A small robot arm stands on a box bolted to the edge of a test bench, and this is one of the box's two upright sides, 1,200 a year. Measured from the arm's waist axis (x toward the bench) and down from the box's top face, it carries a 12 mm top plate reaching from x -160 to 102, held by M5 screws at x -148, -92, 10 and 92. It also joins a 12 mm cross web centred at x -39, with M5 threads 24 and 130 down, and a 12 mm front plate centred at x 96.5, with M5 threads 50, 90 and 130 down, which ends 150 down and whose face alone may touch the bench; each side takes 100 N of weight and up to 85 N m of tilt in its own plane, indoors, where hands reach it.

The side has to pass tilt from the top plate to the front plate and take threads in its upper edge. A 12 mm plate of 6061-T6 leaves 3.5 mm of metal on each side of an M5 thread there and stays light.

It is laser cut to 262 × 138 mm, then drilled in a jig. The four edge threads are 12 mm deep. The five 5.5 mm holes for web and front plate go straight through, so their screws enter from outside.

At the front plate the outer screws are 80 mm apart. The tilt loads each with 85 / 0.08 = 1,060 N. An M5 tightened to 8 kN grips with 1,200 N at a friction of 0.15, so the joint doesn't slip.

The plate ends at x 102. The front plate's face lies at 102.5, so the side stays 0.5 mm clear of the bench. Corners are rounded to 2 mm and the cut edges broken by 0.4 mm, because hands meet them.

CAD program (CadQuery, mm):

```python
"""Riser side."""

import cadquery as cq

EDGE_BREAK = 0.4  # on cut edges that a hand meets
CLEARANCE = {2.5: 2.9, 3: 3.4, 4: 4.5, 5: 5.5, 6: 6.6, 8: 9}
RISER_X = (-160, 102)
RISER_PLATE = 12
RISER_HEIGHT, RISER_CORNER = 150, 2
RISER_WEB_X, RISER_WEB_SCREWS = -39, (-24, -130)
RISER_FRONT_X = RISER_X[1] - RISER_PLATE / 2 + 0.5  # proud of the sides and the top, so that it alone meets the bench
RISER_FRONT_SCREWS = (-50, -90, -130)
RISER_TOP_SCREWS = (-148, -92, 10, 92)


def riser_side_holes():
    return [(RISER_WEB_X, z) for z in RISER_WEB_SCREWS] + [(RISER_FRONT_X, z) for z in RISER_FRONT_SCREWS]


def riser_side_blank():
    return (
        cq.Workplane("XY", origin=(RISER_X[0], 0, -RISER_HEIGHT))
        .box(RISER_X[1] - RISER_X[0], RISER_PLATE, RISER_HEIGHT - RISER_PLATE, centered=(False, True, False))
        .edges("|Y")
        .fillet(RISER_CORNER)
    )


result = (
    riser_side_blank()
    .faces("<Y or >Y")
    .edges()
    .chamfer(EDGE_BREAK)
    .copyWorkplane(cq.Workplane("XZ", origin=(0, -RISER_PLATE / 2, 0)))
    .pushPoints(riser_side_holes())
    .hole(CLEARANCE[5])
    .copyWorkplane(cq.Workplane("XY", origin=(0, 0, -RISER_PLATE)))
    .pushPoints([(x, 0) for x in RISER_TOP_SCREWS])
    .hole(5, RISER_PLATE)
)
```
